An encoder's glass disc must run true on the rear end of a motor shaft. Design the piece that carries it. Heights are from the shaft's end face, outward.
- The shaft's end has an 8 H7 bore, 7 mm deep, with an M4 thread beyond it.
- A bearing's inner ring, bore 15 mm, ends flush with the shaft and must be kept from creeping off.
- Code disc: 26 mm outside, 12 mm bore, 1 mm thick, bonded. Its read face stands at 4 mm, within 0.5 mm.
- A ring magnet, 15 × 12 × 1.5 mm, is bonded on the outer side of the disc.
- The circuit board begins at 6.6 mm, and its read chip, 5 × 5 mm and centred 10.7 mm off the axis, at 5.7 mm; nothing that turns may touch either.
- 3,000 r/min; 8,000 a year.

The disc's true running depends on two diameters, so I turn the hub from 6061-T6 bar and hold its spigot in a collet while cutting the disc's seat.

The spigot, 7.98 mm and 6 mm long, centres in the shaft. A 20 mm collar, 3 mm thick, lies on the shaft's end and overlaps the bearing's ring. The disc rests on the collar, so its read face lands at 4 mm. Disc and magnet share one 11.97 mm pilot, which leaves 0.03 mm for adhesive.

One central M4 pan-head screw clamps the hub. Its head sinks into a seat 3.3 mm deep, so the hub ends at 5.5 mm and clears the board by 1.1 mm. The read chip stays 1.7 mm off the disc and 0.7 mm outside the magnet's rim. Under the head 2.2 mm of metal remains. Sheared round the 8 mm bore, π × 8 × 2.2 = 55 mm² at about 138 MPa bears 7.6 kN, above the screw's preload.

CAD program (build123d, mm):

```python
"""Disc hub. z = 0 is its outer end, by the circuit board; z runs toward the shaft, whose end face lies at z = 5.5.

YOKE_Z to DISC_HUB_Z are levels in the motor, where the shaft's end face is at REAR_BEARING_Z.
"""

from build123d import *

LEAD_IN = 0.5
SLIP = 0.02  # taken off the spigot's diameter, for a locating fit in the shaft's bore
GLUE_PLAY = 0.03
CLEAR_D = {3: 3.4, 4: 4.5, 5: 5.5}
REAR_BEARING = (15, 35, 11)  # 6202 with two rubbing seals (2RS): bore, outside, width
WAVE_GAP = 2
YOKE_Z = 32
REAR_SHOULDER_Z = YOKE_Z - WAVE_GAP
REAR_BEARING_Z = REAR_SHOULDER_Z - REAR_BEARING[2]
ENCODER_Z = 12.4
RECEIVER = (5, 5, 0.9)
READ_GAP = 1.7
CODE_DISC_BORE = 12
CODE_DISC_T = 1
TURN_MAGNET = (CODE_DISC_BORE, 15, 1.5)  # bore, outside, thickness; two latches on the board count its turns
DISC_HUB_D, DISC_SPIGOT_D, DISC_SPIGOT_L, DISC_SCREW_SEAT = 20, 8, 6, (8.5, 3.3)  # the seat of a pan head: diameter, depth
CODE_DISC_Z = ENCODER_Z + RECEIVER[2] + READ_GAP
DISC_HUB_Z = CODE_DISC_Z - TURN_MAGNET[2]
UP = (Align.CENTER, Align.CENTER, Align.MIN)


def outline(corners, plane=Plane.XZ):
    """A closed sketch through corners; a third number rounds that corner."""
    with BuildSketch(plane) as sketch:
        with BuildLine():
            Polyline([corner[:2] for corner in corners], close=True)
        make_face()
        for corner in corners:
            if len(corner) > 2:
                fillet(sketch.vertices().sort_by_distance((*corner[:2], 0))[0], corner[2])
    return sketch.sketch


DISC_PILOT_R, DISC_SPIGOT_R = (CODE_DISC_BORE - GLUE_PLAY) / 2, (DISC_SPIGOT_D - SLIP) / 2
DISC_PILOT_L, DISC_COLLAR_Z = TURN_MAGNET[2] + CODE_DISC_T, REAR_BEARING_Z - DISC_HUB_Z
DISC_HUB_L = DISC_COLLAR_Z + DISC_SPIGOT_L
DISC_HUB_OUTSIDE = [(DISC_SPIGOT_R - LEAD_IN, DISC_HUB_L), (DISC_SPIGOT_R, DISC_HUB_L - LEAD_IN), (DISC_SPIGOT_R, DISC_COLLAR_Z, 0.2), (DISC_HUB_D / 2, DISC_COLLAR_Z)]
DISC_HUB_SEAT = [(DISC_PILOT_R - 0.3, 0), (DISC_PILOT_R, 0.3), (DISC_PILOT_R, DISC_PILOT_L, 0.2), (DISC_HUB_D / 2, DISC_PILOT_L)]

with BuildPart() as hub:
    revolve(outline([(CLEAR_D[4] / 2, 0), *DISC_HUB_SEAT, *DISC_HUB_OUTSIDE[::-1], (CLEAR_D[4] / 2, DISC_HUB_L)]), Axis.Z)
    Cylinder(DISC_SCREW_SEAT[0] / 2, DISC_SCREW_SEAT[1], align=UP, mode=Mode.SUBTRACT)

result = hub.part
```
